A robot speaks to people in the corridor through fine holes in its shell. Each side has one loudspeaker, which needs a mount on the frame. Datum: outer faces of two uprights, midway between them at the speaker's height; z points outward.

- Uprights: 30 mm wide, 185 mm between centres, each with a slot that takes M5 nuts.
- Loudspeaker: 66 mm square flange, four holes on a 53 mm square, basket 60 mm across and 33 mm deep behind the flange, 140 g.
- Shell: inside at z = 35. The speaker's seat should lie 7 to 12 mm behind it.
- Cabinet wall: z = -30.
- The speaker is fitted and changed from outside, with the back out of reach.
- 300 a year; both sides take the same piece.

The seat has to stand well out from the uprights and the back can't be reached, so I want one piece with its own threads. A strip of 3 mm aluminium, 76 mm wide, is laser-cut and bent four times to a hat.

Its feet lie on the uprights, with 5.5 mm holes 185 mm apart. The crown is 26 mm high, so the speaker sits 9 mm behind the shell and its magnet still ends 23 mm short of the cabinet wall. A 61 mm hole passes the basket, and four M3 threads on the 53 mm square take the speaker's screws from outside.

The legs stand 110 mm apart, so the bends stay clear of the flange and it lies on flat metal. At 7.5 mm beside the hole, the strip is ample for 140 g. The shape is symmetrical and fits left and right.

CAD program (CadQuery, mm):

```python
"""Speaker bridge."""

import cadquery as cq

SHEET_T = 3  # thickness of the strip
BEND_R = 4  # inside radius on the brake
CLEAR = {3: 3.4, 4: 4.5, 5: 5.5, 6: 6.6, 8: 9}  # clearance holes, ISO 273 medium
SPEAKER_X, SPEAKER_CUT, SPEAKER_PITCH = 216, 61, 53
PROFILE = 30
POST_X, POST_Y = 175, (-140, 45)
POST_PITCH = POST_Y[1] - POST_Y[0]

SPEAKER_RISE = SPEAKER_X - POST_X - PROFILE / 2
FOOT_X = POST_PITCH / 2 + 12  # end of the feet
LEG_X = 55  # middle of the legs
LEG_IN, LEG_OUT = LEG_X - SHEET_T / 2, LEG_X + SHEET_T / 2


def at_leg(edge):
    """Bend edges, without the free ends of the feet."""
    return abs(edge.Center().x) < LEG_X + SHEET_T


bridge = (
    cq.Workplane("XZ")
    .polyline([
        (-FOOT_X, 0), (-FOOT_X, SHEET_T), (-LEG_OUT, SHEET_T), (-LEG_OUT, SPEAKER_RISE),
        (LEG_OUT, SPEAKER_RISE), (LEG_OUT, SHEET_T), (FOOT_X, SHEET_T), (FOOT_X, 0),
        (LEG_IN, 0), (LEG_IN, SPEAKER_RISE - SHEET_T), (-LEG_IN, SPEAKER_RISE - SHEET_T), (-LEG_IN, 0),
    ])
    .close()
    .extrude(38, both=True)
)

# inside and outside of the bends
bridge = bridge.edges("|Y").edges("not (<Z or >Z)").filter(at_leg).fillet(BEND_R)
bridge = bridge.edges("|Y").edges("<Z or >Z").filter(at_leg).fillet(BEND_R + SHEET_T)

bridge = (
    bridge.copyWorkplane(cq.Workplane("XY", origin=(0, 0, SPEAKER_RISE)))
    .pushPoints([(0, 0)])
    .hole(SPEAKER_CUT)
    .pushPoints([(-POST_PITCH / 2, 0), (POST_PITCH / 2, 0)])
    .hole(CLEAR[5])
    .rarray(SPEAKER_PITCH, SPEAKER_PITCH, 2, 2)
    .hole(3)
)

result = bridge
```
